Under the sliding tray of a gantry loader, two of these lie lengthwise in a coolant trough and hold up the tray's guide rails.

- Trough: 1,500 mm long inside, floor of 2 mm sheet. The parts are welded to it, 286 mm apart between centres.
- On top: a steel pad 25 mm wide and 1,360 long, whose underside must lie 60 mm above the floor. It is milled after welding.
- Below the floor, legs 40 mm square stand under each part, 170 mm either side of the middle.
- Load: tray, slide and blanks, 640 N shared by both parts. The load's centre travels 465 mm either way from the middle.
- Coolant must run past to a drain at one end.
- 240 a year.

At the end of travel the load hangs 275 mm beyond the leg. That is 320 N x 275 mm = 88 N m on each bearer, and the thin floor can't take it.

A rectangular steel tube can: 40 x 60 x 3 mm, standing on its narrow side. The stress is 88,000 / 8,500 = 10 MPa, and the rail dips by less than 0.2 mm. The 60 mm side gives the pad its height without packing, and 40 mm leaves 7.5 mm on each side of the pad for its weld. The tube's rounded corner takes 6 mm of that, so a 3 mm weld sits half on the flat and half on the curve, which has fallen only 0.2 mm there.

The length is 1,400 mm. It carries the pad with 20 mm to spare at each end and stops 50 mm short of the trough's ends, so coolant runs round it to the drain. Two square saw cuts make the part. The ends stay open, so nothing is trapped inside.

The model, in CadQuery:

```python
"""Bearer. Drawn along z from one end; y is up when it lies in the trough."""

import cadquery as cq

BEARER_W, BEARER_H, BEARER_WALL, BEARER_R = 40, 60, 3, 6
BEARER_L = 1400

bore = (
    cq.Workplane("XY")
    .rect(BEARER_W - 2 * BEARER_WALL, BEARER_H - 2 * BEARER_WALL)
    .extrude(BEARER_L)
    .edges("|Z")
    .fillet(BEARER_R - BEARER_WALL)
)

result = (
    cq.Workplane("XY")
    .rect(BEARER_W, BEARER_H)
    .extrude(BEARER_L)
    .edges("|Z")
    .fillet(BEARER_R)
    .cut(bore)
)
```
